Steel beams clamp the yokes of a transformer core from front and rear, and an insulating spacer in each window between limbs has to pass that clamping force on, up to 27 kN, while oil that warms by up to 60 K still flows behind the beam. The spacer fills the 21 mm between the beam's flat back and a 2 mm board liner on the yoke's outermost sheets, which are 135 mm high; a 10 mm steel pin stands 10 mm out of the beam's back, on the window's centreline and 10 mm below the yoke's. Along the yoke there is room for 217 mm from that centreline toward the core's end and 252 mm toward its middle, and 960 spacers are needed a year.

Densified wood insulates the beam from the core and carries the clamping force in compression. The piece is sawn from board, then milled for its oil ways and hole.

It is 135 mm high, so it presses the outermost sheets over their whole height. At 420 mm long it reaches 210 mm to each side of the window's centreline and stays 7 mm short of the nearer obstacle.

Four upright grooves, 40 mm wide and 6 mm deep, let oil rise behind the beam. They are cut in the beam's side, so the face toward the core stays whole apart from the pin hole. The lands between them still give (420 − 160) × 135 = 35,100 mm², and 27,000 / 35,100 is 0.8 MPa.

An 11 mm hole takes the 10 mm pin, which keeps the spacer in place. The pin ends 11 mm short of the liner, so it does not bridge the insulation.

The part in CadQuery (millimetres):

```python
"""Yoke spacer."""

import cadquery as cq

PACKETS = ((270, 37), (250, 63), (230, 80), (215, 89), (195, 100), (175, 109), (135, 122))  # sheet width, outer face
STACK = PACKETS[-1][1]
YOKE_Z = 165
WEB_X = 145
BEAM_Z = 55
CLEAR = {6: 6.6, 10: 11, 12: 13.5, 16: 18, 20: 22, 24: 25}  # holes for screws
LINER_H = 135
LINER_T = 2
SPACER_L, SPACER_H, SPACER_T = 420, LINER_H, WEB_X - STACK - LINER_T
SPACER_GROOVE, SPACER_GROOVES = (40, 6), (-150, -50, 50, 150)  # oil ways
SPACER_PIN = (10, 28)
PIN_Z = 100
SPACER_HOLE = (0, BEAM_Z + PIN_Z - YOKE_Z)

result = (
    cq.Workplane("XY")
    .rect(SPACER_L, SPACER_H)
    .extrude(SPACER_T)
    .faces(">Z")
    .workplane(origin=(0, 0, SPACER_T))
    .pushPoints([(x, 0) for x in SPACER_GROOVES])
    .rect(SPACER_GROOVE[0], SPACER_H)
    .cutBlind(-SPACER_GROOVE[1])
    .faces(">Z")
    .workplane(origin=(0, 0, SPACER_T))
    .pushPoints([SPACER_HOLE])
    .hole(CLEAR[SPACER_PIN[0]])
)
```
